At the lower end of a 60,000 rpm steel spindle, one nut has to hold the ball bearing and also serve as the lower balancing plane. Fitters trim the balance there from below, with M3 × 4 set screws, after the pump is assembled.

Depths are measured down from the bearing's inner ring, which has an 8 mm bore and may be touched up to 11 mm diameter.

- The shaft has a right-hand M6 × 0.75 thread and ends at 15.5 mm. A 3 mm hexagon socket in its end holds it during tightening.
- Fixed parts with a 15 mm opening surround the nut down to 5 mm. Below them is a fixed skirt with a 26 mm bore.
- The bottom cover lies at 17 mm.

The nut is tightened to 3 N m, which clamps with about 3/(0.2 × 0.006) = 2.5 kN. It runs in fore-vacuum. Plan for 1,000 a year.

The balancing screws need radius, but the nut starts inside a 15 mm opening. So it has a 12 mm neck, which clears the opening by 1.5 mm, and a 24 mm disc further down. The disc begins at 6 mm, 1 mm below the fixed parts, and runs 1 mm inside the skirt.

It is 4 mm thick, the length of a set screw, and has six M3 holes on a 17.5 mm circle. Each 0.1 g placed there corrects 0.1 × 8.75 = 0.9 g mm.

The last 5 mm are a 10 mm hexagon. A socket fits over it inside the skirt, and the open thread leaves the shaft's end free for the key. In all the nut is 15 mm long, 2 mm short of the cover.

The clamping face is 11 mm across and touches only the inner ring. 17-4PH expands like the steel spindle, so heat doesn't change the clamping much. The nut is turned, then the hexagon is milled and the holes are drilled and tapped.

CAD program (OpenSCAD, mm):

```openscad
// Shaft nut, drawn upside down: z = 0 is the clamping face on the inner ring, and z runs down in the pump.
// Right-handed: the spindle turns anticlockwise seen from below, so that drag tightens the nut.

$fn = 96;

EDGE = 0.5;
THREAD = 6;
COLLAR = 12;
FLATS = 10;
HEIGHT = 15;
NUT_FLAT_L = 5;
// balancing disc on the shaft nut
TRIM_R = 12;
TRIM_T = 4;
TRIM_HOLE_R = 8.75;
BALANCE_HOLES = 6;
TRIM_UP = HEIGHT - NUT_FLAT_L;
eps = 0.01;

module nut_outline() {
    r = COLLAR / 2;
    polygon([
        [0, 0], [r - EDGE, 0], [r, EDGE],
        [r, TRIM_UP - TRIM_T], [TRIM_R, TRIM_UP - TRIM_T], [TRIM_R, TRIM_UP], [r, TRIM_UP],
        [r, HEIGHT - EDGE], [r - EDGE, HEIGHT], [0, HEIGHT]
    ]);
}

module hole(r) {
    translate([0, 0, -eps])
        cylinder(r = r, h = HEIGHT + 2 * eps);
}

module around_flats() {
    translate([0, 0, TRIM_UP])
        linear_extrude(NUT_FLAT_L + eps)
            difference() {
                circle(r = COLLAR);
                circle(r = FLATS / 2 / cos(30), $fn = 6);
            }
}

difference() {
    rotate_extrude() nut_outline();
    hole(THREAD / 2);
    around_flats();
    for (i = [0 : BALANCE_HOLES - 1])
        rotate([0, 0, i * 360 / BALANCE_HOLES])
            translate([TRIM_HOLE_R, 0, 0])
                hole(1.5);
}
```
